- Datum: the lower base pivot of a prosthetic middle finger; x forward, y toward the thumb, z up.
- The part joins a rail beside the stub to a coupling above the finger's centre line.
- Rail: a channel 3.3 high and 2 deep, open at y = -1 with its floor at y = 1, centred on z = 0, round at its rear end at x = 17.6 and open at x = 26. M1.4 threads at x = 19.3, 21.8 and 24.3. The finger must also work one 2.5 mm step longer.
- Coupling: a groove along y, 2.1 wide and 1.9 deep, open below, at x = 37.3 from y = 10.7 to 15.3, with its roof at z = 8.2. It must be located sideways.
- As the finger curls, the upper drive comes down to about z = 3.7 over the rail's line.
- In a grip the base pivot pushes up with 22 N and forward with 37 N.
- Sweat; 100 a year.

The part must turn a corner and climb 8 mm without twisting loose at either end. I cut its profile from 2 mm sheet and stand it on edge, where it is stiff against the upright load. One 90 degree bend with a 3 mm inside radius turns it across the finger.

In the channel it is 3.2 mm high, so the walls key it. Beyond the rail it grows to 4 mm, with its top at z = 2.4, under the upper drive. Just past the rail the upright bending is 22 × 27 = 594 N mm on 3.4 mm³, about 170 MPa. With sideways bending I estimate up to 350 MPa, to be tested. One step longer, the front hole stands bare at x = 26.8, just past the rail. There the upright bending is 22 × 26.8 = 590 N mm on 3.1 mm³, about 190 MPa, and the sideways stress nearly doubles, as its section falls from 2.1 to 1.1 mm³. That makes up to about 520 MPa, so the test must be done in this setting. Hardened 420 yields at 1170 or more.

The far end narrows to 1.9 mm and fills the groove, where it is brazed before hardening. A 0.7 mm shoulder stops the coupling sideways. Three 1.5 mm holes at 2.5 mm pitch give the length step.

CAD program (FreeCAD, mm):

```python
"""Middle post."""

import math
import FreeCAD as App
import Part
from FreeCAD import Vector

CLEAR = 1.5
SIDE_PLAY = 0.1
PRONG_PITCH = 5
LENGTH_STEP = PRONG_PITCH / 2  # by which a sleeve or a drive is set

MIDDLE_KNUCKLE = 53.3  # swing axis to middle joint
RAIL_FAR = 17  # base pivot to rear of the rail
LOW = (5.7, -5)
RAIL_HOLLOW = 9
RAIL_HOLES = [2.3 + k * LENGTH_STEP for k in range(3)]  # both drives can be set one step longer
OFFSET = 13  # from the drives to the finger's centre line
POST_T, LAP_H, POST_H, POST_R = 2, 3.2, 4, 3
KNUCKLE = (0, 2.5)
EYE = 2
CORE_GAP = 4.7
CORE_TOP = KNUCKLE[1] + EYE
INNER_W = CORE_GAP - SIDE_PLAY
POST_X = -10.3
SADDLE_H = 3.2
POST_SEAT = 1.9
POST_SHOULDER = 0.7


def rounded(corners):
    """A face through corners (point, radius); arcs may meet without a straight between them."""
    points = [point for point, _ in corners]
    arcs = []
    for before, at, after, (_, radius) in zip(points[-1:] + points, points, points[1:] + points[:1], corners):
        back, on = (before - at).normalize(), (after - at).normalize()
        half = back.getAngle(on) / 2
        reach = radius / math.tan(half)
        middle = at + (back + on).normalize() * (radius / math.sin(half) - radius)
        arcs.append((at + back * reach, middle, at + on * reach))
    edges = []
    for (start, middle, end), (next_start, _, _) in zip(arcs, arcs[1:] + arcs[:1]):
        if (end - start).Length > 1e-6:
            edges.append(Part.Arc(start, middle, end).toShape())
        if (next_start - end).Length > 1e-6:
            edges.append(Part.LineSegment(end, next_start).toShape())
    return Part.Face(Part.Wire(edges))


POST_TOP, POST_TURN = POST_H - LAP_H / 2, POST_T / 2 + POST_R  # in the bend; and the y at which the bend ends
POST_BEND = MIDDLE_KNUCKLE + POST_X - LOW[0] - POST_TURN


def lap_corners():
    """The post's run along the finger, as (x, z) from the lower pivot; from its upper edge at the bend round to its lower one."""
    rear, free, half = RAIL_FAR + RAIL_HOLES[0] - LAP_H / 2, RAIL_FAR + RAIL_HOLLOW + 0.6, LAP_H / 2
    return [(POST_BEND, POST_TOP, 0), (free + 3, POST_TOP, 3), (free, half, 3), (rear, half, half), (rear, -half, half), (POST_BEND, -half, 0)]


def rise_corners():
    """Its rise across the finger, as (y, z), from the lower edge round to the upper. A shoulder sets the coupling sideways."""
    seat, near, far = CORE_TOP - SADDLE_H + POST_SEAT - LOW[1], OFFSET - INNER_W / 2, OFFSET + INNER_W / 2
    return [(POST_TURN, -LAP_H / 2, 0), (POST_TURN + 2.4, -LAP_H / 2, 3), (near + 1.4, seat - 2.2, 2), (far, seat - POST_SEAT, 0.5), (far, seat, 0), (near, seat, 0),
            (near, seat + POST_SHOULDER, 0.2), (near - 0.8, seat + POST_SHOULDER, 0.4), (POST_TURN + 0.8, POST_TOP, 1), (POST_TURN, POST_TOP, 0)]


lap = rounded([(Vector(x, -POST_T / 2, z), r) for x, z, r in lap_corners()]).extrude(Vector(0, POST_T, 0))

section = Part.Face(Part.makePolygon([
    Vector(POST_BEND, -POST_T / 2, -LAP_H / 2),
    Vector(POST_BEND, POST_T / 2, -LAP_H / 2),
    Vector(POST_BEND, POST_T / 2, POST_TOP),
    Vector(POST_BEND, -POST_T / 2, POST_TOP),
    Vector(POST_BEND, -POST_T / 2, -LAP_H / 2),
]))
bend = section.revolve(Vector(POST_BEND, POST_TURN, 0), Vector(0, 0, 1), 90)

rise_x = POST_BEND + POST_TURN - POST_T / 2
rise = rounded([(Vector(rise_x, y, z), r) for y, z, r in rise_corners()]).extrude(Vector(POST_T, 0, 0))

holes = [Part.makeCylinder(CLEAR / 2, 2 * POST_T, Vector(RAIL_FAR + x, -POST_T, 0), Vector(0, 1, 0)) for x in RAIL_HOLES]

post = lap.multiFuse([bend, rise]).removeSplitter()
result = post.cut(holes)
Part.show(result)
```
